- Closes a switchgear tank's front opening and carries the disconnector's drive outside, its earth contacts inside.
- Datum, in mm: the opening's centre, seen from the front.
- Opening 570 x 180 in a flat frame. A 5 mm seal cord runs 11 outside its edge. M8 threads at (±306, ±111), (0 and ±156, ±117), (±312, 0).
- Three shaft housings with spigots of 35.9 at x -210, 0 and 210, y 0, welded in gas-tight.
- Also welded on: in front four pillars for the drive, 20 thick, at (±205, ±75); behind six M10 studs for the earth contacts, at the housings' x and y ±48.
- A copper earthing bolt enters from the front at (262, -62): spigot 29.9, O-ring 31 outside. An 8 mm dowel, 23 below its axis, keeps it from turning.
- Sliding contacts in the tank must meet those on this part, so it is shifted up to 2 each way before tightening.
- Nitrogen at 0.2 bar. The tank's bursting disc opens at 0.7, and an arc can drive the gas to 1.5.
- Comes in between posts 656 apart.
- 200 a year.

Everything on this plate has to be gas-tight and in line, so it is a flat 12 mm plate of stainless 304 with its seats milled in one set-up. It measures 650 x 260 mm and passes the posts with 3 mm at each side.

Pressure doesn't decide the thickness. At the 1.5 bar of an arc the 234 mm between the bolt rows bend with 0.75 × 0.15 × 234² / 12² = 43 MPa, or 51 MPa along the line of the three bores. The earthing bolt needs the depth: its 30 mm bore has a lead-in of 2.5 mm and then 9.5 mm of plain wall for the O-ring.

- **Lead-in:** 18°, opening to 31.6 mm. The 31 mm ring enters whole; a square edge would shave it.
- **Dowel hole:** 6 mm deep, so 6 mm of steel still close it toward the gas.
- **Bolt holes:** 12 mm for M8 give the 2 mm of shift each way.
- **Housing bores:** 36 mm, at the 210 mm pitch.

The part in CadQuery (millimetres):

```python
"""Disconnector plate."""

import math
import cadquery as cq

SIDES = (-1, 1)
DOWEL_GRIP = 0.03  # a hole that holds a dowel is reamed so much under its size
FLANGE = 12
FRAME_RIM = 40
FRAME_BOLT_IN = 27
FRAME_BOLT_PITCH = 160
OPENING_R = 20
MODULE_BORE = 36
ALIGNING_HOLE = 12
OPENING_W = 570
MODULE_H = 180
POLE_PITCH = 210
PHASES = {"A": -POLE_PITCH, "B": 0, "C": POLE_PITCH}
EARTH_BOLT_AT = (262, -62)
EARTH_BOLT_D = 30
RING_LEAD_IN, RING_LEAD_ANGLE = 2.5, 18  # where the bolt's O-ring enters the plate, after ISO 3601-2
EARTH_BOLT_MOUTH = EARTH_BOLT_D + 2 * RING_LEAD_IN * math.tan(math.radians(RING_LEAD_ANGLE))
EARTH_DOWEL = (0, -23)
EARTH_DOWEL_SEAT = 6


def moved_by(points, u, v):
    return [(a + u, b + v) for a, b in points]


def corners_of(w, h):
    return [(s * w / 2, t * h / 2) for s in SIDES for t in SIDES]


def phase_row(v=0):
    return [(x, v) for x in PHASES.values()]


def frame_bolts(h):
    """Evenly round an opening, the corner ones drawn in toward its radius."""
    w, h = OPENING_W + 2 * FRAME_BOLT_IN, h + 2 * FRAME_BOLT_IN
    across, along = math.ceil(w / FRAME_BOLT_PITCH), math.ceil(h / FRAME_BOLT_PITCH)
    return [*corners_of(w - 12, h - 12), *[(w * (k / across - 0.5), s * h / 2) for k in range(1, across) for s in SIDES],
            *[(s * w / 2, h * (k / along - 0.5)) for k in range(1, along) for s in SIDES]]


def bolted_plate(h, t, bolt_hole=9):
    return (
        cq.Workplane("XY")
        .box(OPENING_W + 2 * FRAME_RIM, h + 2 * FRAME_RIM, t, centered=(True, True, False))
        .edges("|Z").fillet(OPENING_R + min(FRAME_RIM, 15))
        .faces(">Z").workplane(origin=(0, 0, 0))
        .pushPoints(frame_bolts(h)).hole(bolt_hole)
    )


def make_disconnector_plate():
    """Slung by its pillars, it floats on its bolts until the pistons run freely into the earth contacts, and is then tightened."""
    return (
        bolted_plate(MODULE_H, FLANGE, ALIGNING_HOLE)
        .faces(">Z").workplane(origin=(0, 0, 0))
        .pushPoints(phase_row()).hole(MODULE_BORE)
        .pushPoints([EARTH_BOLT_AT])
        .cskHole(EARTH_BOLT_D, EARTH_BOLT_MOUTH, 2 * RING_LEAD_ANGLE)  # the O-ring's lead-in, both edges polished round
        .pushPoints(moved_by([EARTH_DOWEL], *EARTH_BOLT_AT))
        .circle((8 - DOWEL_GRIP) / 2).cutBlind(-EARTH_DOWEL_SEAT)
    )


result = make_disconnector_plate()
```
